Behind a robot's column a band of cables rises from the connector box and needs a removable cover. Forty are made a year.

Datum: a point on the column's back, in its middle; "far" is the side where the lift's cable chain hangs.

- Cables: centred 26 mm behind the column, from 60 mm on the near side to 102 on the far side.
- Most turn off to the far side between 146 and 234 mm above the datum. Two continue upward to a motor.
- Cover them from at least 800 mm below the datum to 800 above.
- Posts: four, 50 mm long with M6 threads, at 85 near and 115 far, each 150 below and 90 above the datum.
- The connector box begins 1,115 mm below; the motor hangs 1,040 above.
- A fitter may lean on either end with 100 N.
- Cable jackets must not chafe.

A long, shallow channel covers the band and leaves both ends open for cables to enter and go on. I cut it from 2 mm DC01 and fold two walls: 1,730 mm long, 230 wide and 51 deep. The walls end 1 mm short of the column, so the cover seats on its posts and not on its edges.

Four 6.6 mm holes meet the posts; four screws take it off.

For the lift's cables I cut a notch in the far wall, 160 mm long, from 110 to 270 above the datum. That leaves about 30 mm clear beyond the outermost cable each way. The wall there is still 10 mm high, and the notch's edge takes a rubber trim.

The notch is the weak section, since it lies just above the upper posts. Leaning on the top end with 100 N bends it with about 75 N m, roughly 50 MPa, which the sheet stands.

The model, in CadQuery:

```python
"""Cable duct. Covers the cables behind the column; those of the lift leave through the notch in its side.

It is drawn lying on its outer face, z = 0, whose origin is 52 mm straight behind the datum: x runs to the far side, y up, z toward the column.
"""

import cadquery as cq

CLEAR = {4: 4.5, 5: 5.5, 6: 6.6, 8: 9, 10: 11, 12: 13.5, 16: 17.5}
BOX_T = 2
DUCT_L = 1730
DUCT_Y = (-100, 130)
DUCT_POST = 50
DUCT_POSTS = [(y, z) for y in (-85, 115) for z in (-150, 90)]
DUCT_EXIT = (110, 270)
DUCT_NOTCH = 10


def block(x0, x1, y0, y1, z0, z1):
    return cq.Workplane("XY", origin=(x0, y0, z0)).box(x1 - x0, y1 - y0, z1 - z0, centered=False)


def bend_radius(t):
    return 1.5 * t


def channel(x0, x1, y0, y1, t, height):
    """Bent sheet: a floor on z = 0 within these outer sizes, and a wall folded up from it on either side in x."""
    radius = bend_radius(t)
    outside = block(x0, x1, y0, y1, 0, height).edges("|Y and <Z").fillet(radius + t)
    inside = block(x0 + t, x1 - t, y0, y1, t, height).edges("|Y and <Z").fillet(radius)
    return outside.cut(inside)


depth = DUCT_POST + BOX_T - 1
part = channel(*DUCT_Y, -DUCT_L / 2, DUCT_L / 2, BOX_T, depth)
part = part.cut(block(DUCT_Y[1] - BOX_T, DUCT_Y[1], *DUCT_EXIT, DUCT_NOTCH, depth))

result = (
    part.copyWorkplane(cq.Workplane("XY", origin=(0, 0, BOX_T)))
    .pushPoints(DUCT_POSTS)
    .hole(CLEAR[6], BOX_T)
)
```
